Boxes and shoes on a garment rack's shelf rest on fourteen parallel members like this one, 28.8 mm apart. Each runs the length of the shelf over five cross ribs, 240 mm apart and centred, and is joined to them from above and to a rim at either end from below, the rims' axes lying 604.7 mm from the middle. Its share of a 50 kg spread load is 35 N; nothing 35 mm wide may fall between two of them, the shelf is bright and used in dry rooms, and the yearly number is 1,260,000.

With ribs every 240 mm, a thin wire is enough for a spread load: 35 N over 1,209 mm is 0.029 N/mm, and 0.029 x 240² / 10 = 167 N·mm. In 2.5 mm wire that is 109 MPa, against 355 for S355. The gap between neighbours is then 28.8 - 2.5 = 26.3 mm.

The weak side is a load on one wire alone. Halfway between ribs it begins to yield at about 355 x 1.53 / (0.17 x 240) = 13 N, so the shelf suits boxes and shoes, not narrow heavy feet.

The wire is straightened from coil and cut to 1,216 mm, which passes each end rim's axis by a little over 3 mm and gives the weld a full crossing. Both ends have a 0.5 mm chamfer against burrs. It needs no bends, which matters at more than a million a year, and it is chromed with the shelf.

The model, in CadQuery:

```python
"""Deck wire."""

from math import radians, sin, tan
import cadquery as cq

SPAN_X = 1185
TAPER = 1.5  # degrees a side, sleeve and collar alike
SLEEVE_D, SLEEVE_SHOWS = 31, 6
SQUEEZE = 0.03  # of the sleeve's wall on post and collar, once it is wedged
COLLAR_WALL = 1.5
RIM_D = 5
RIB_D = 6
DECK_D = 2.5
DEBURR = 0.5  # chamfer on free wire ends
RIM_Z = 32.5
RIM_MITRE = 50
SET_DOWN = 0.05  # welded wires sink together by a fifth of the thinner one; drawn just touching
RIB_Z = RIM_Z - (RIM_D + RIB_D) / 2 + SET_DOWN
DECK_Z = RIB_Z + (RIB_D + DECK_D) / 2 - SET_DOWN
END_RIM_Z = DECK_Z + (DECK_D + RIM_D) / 2 - SET_DOWN
OVERHANG = 3.5  # of ribs, deck wires and hooks past the middle of the wire that they cross


def sleeve_r(z):
    return SLEEVE_D / 2 - z * tan(radians(TAPER))


def collar_r(z):
    return sleeve_r(z + SLEEVE_SHOWS) - SQUEEZE + COLLAR_WALL


def rim_offset(z):
    """How far an upper rim lies outside the line of the posts."""
    return collar_r(z) * sin(radians(RIM_MITRE))


RIM_X = SPAN_X / 2 + rim_offset(END_RIM_Z)
DECK_L = round(2 * (RIM_X + OVERHANG))
d = DECK_D
length = DECK_L

wire = (
    cq.Workplane("YZ")
    .workplane(offset=-length / 2)
    .circle(d / 2)
    .extrude(length)
    .edges("%CIRCLE")
    .chamfer(DEBURR)
)

result = wire
```
